Hold a customer's M8 inductive switch upright against the side of a gripper, and let them change it with one small key. A plain 8 mm plug sits there when no switch is fitted.

Dimensions are in mm from the robot face (z) and the central axis (radius). The switch's axis is at radius 32. The body has a flat at radius 30, with a round channel of 6.5 radius cut into it about the switch's axis. M2.5 threads in the flat are at z 31, 7.8 either side of the middle. The head overhangs at z 36.8, and its end is at radius 38; stay inside that. Below, there is room down to z 20.

The switch is pushed up against a stop in the head, so the grip only has to keep it from sliding back under robot motion. Expect coolant, oil and 5 to 90 °C. We need 1,200 a year.

The holder needs a little spring in it, a curved back and no strength to speak of. Glass-filled nylon, PA6-GF30, gives all that in one moulding, and 1,200 a year can carry a simple mould.

The back has a 6.3 mm radius and sits in the channel with 0.2 mm to spare. The front ends at radius 38, level with the head, with 2 mm of wall outside the 8 mm bore. It is 11.5 mm high, from z 25.3 to the head.

A 1 mm slit runs from the bore out through one side. The screw on that side closes it and clamps the switch; the other screw keeps the bracket in place. Both heads lie in 5.8 mm countersinks. An M2.5 countersunk socket head is 5.6 mm across its sharp edge, so in a 5.2 mm countersink it could stand 0.2 mm proud, at radius 38.2; in 5.8 mm it lies 0.1 mm below the front.

The mould parts at the face that sits on the flat, with 1° of draft both ways, and one slide forms bore and slit. Two 2.2 mm cored holes thin the solid side, which would otherwise sink.

CAD program (build123d, mm):

```python
"""Sensor bracket."""

from math import cos, radians, sin, tan
from build123d import *

FLUTE_FLAT, FLUTE_R = 30, 6.5
SENSOR_R, SENSOR_D = 32, 8  # for M8 inductive switches
HEAD_Z = 36.8
ARM_END = 38
BRACKET_Z, BRACKET_W, BRACKET_DRAFT, BRACKET_EDGE = 25.3, 23.4, 1, 0.5
BRACKET_BACK_R, SLIT_X, SLIT_W = 6.3, 33, 1
BRACKET_SCREW_Y, BRACKET_SCREW_Z, BRACKET_SINK = 7.8, 31, 5.8  # sinks a head of 5.6 below the front
BRACKET_SCREW_HOLE = 2.7
CORING_D, CORING_DEPTH, CORING_Y, CORING_Z = 2.2, 5.5, 7.3, 3.6  # takes the lump out of the solid side
UP = (Align.CENTER, Align.CENTER, Align.MIN)
DOWN = (Align.CENTER, Align.CENTER, Align.MAX)


def polar(angle, r, z=0, side=0):
    """The point r from the axis at that angle, and so far to its left."""
    a = radians(angle)
    return (r * cos(a) - side * sin(a), r * sin(a) + side * cos(a), z)


def radial(angle, r, z=0, side=0):
    """A plane that faces away from the axis; its y points up."""
    return Plane(polar(angle, r, z, side), x_dir=polar(angle + 90, 1), z_dir=polar(angle, 1))


def hole(d, depth):
    Cylinder(d / 2, depth, align=DOWN, mode=Mode.SUBTRACT)


def countersink(d):
    Cone(0, d / 2, d / 2, align=DOWN, mode=Mode.SUBTRACT)


def bracket_blank():
    """The bracket before its bore, slit and screw holes; it is drafted both ways from the face that sits on the housing."""
    mid, high = (BRACKET_Z + HEAD_Z) / 2, HEAD_Z - BRACKET_Z
    with BuildPart() as blank:
        for x in (SENSOR_R - FLUTE_R, FLUTE_FLAT):
            with BuildSketch(radial(0, x, mid)):
                Rectangle(BRACKET_W, high - 2 * (FLUTE_FLAT - x) * tan(radians(BRACKET_DRAFT)))
        loft()
        with Locations((SENSOR_R, 0, BRACKET_Z - 1)):
            Cylinder(BRACKET_BACK_R, high + 2, align=UP, mode=Mode.INTERSECT)
        for x in (FLUTE_FLAT, ARM_END):
            with BuildSketch(radial(0, x, mid)):
                taper = 2 * (x - FLUTE_FLAT) * tan(radians(BRACKET_DRAFT))
                Rectangle(BRACKET_W - taper, high - taper)
        loft()
        fillet(blank.faces().sort_by(Axis.X)[-1].edges(), BRACKET_EDGE)
    return blank.part


def bracket_bore():
    with BuildSketch() as bore:
        with Locations((SENSOR_R, 0)):
            Circle(SENSOR_D / 2)
        with Locations((SLIT_X, 0)):
            Rectangle(SLIT_W, BRACKET_W / 2 + 1, align=(Align.CENTER, Align.MAX))
    return bore.sketch


def bracket_coring():
    with BuildPart() as pins:
        with Locations(*(radial(0, FLUTE_FLAT, BRACKET_SCREW_Z + z, CORING_Y) for z in (-CORING_Z, CORING_Z))):
            Cylinder(CORING_D / 2, CORING_DEPTH, align=UP)
    return pins.part


with BuildPart() as bracket:
    add(bracket_blank())
    extrude(Plane.XY.offset(BRACKET_Z) * bracket_bore(), HEAD_Z - BRACKET_Z, mode=Mode.SUBTRACT)
    with Locations(*(radial(0, ARM_END, BRACKET_SCREW_Z, y) for y in (-BRACKET_SCREW_Y, BRACKET_SCREW_Y))):
        hole(BRACKET_SCREW_HOLE, ARM_END - FLUTE_FLAT)
        countersink(BRACKET_SINK)
    add(bracket_coring(), mode=Mode.SUBTRACT)

result = bracket.part
```
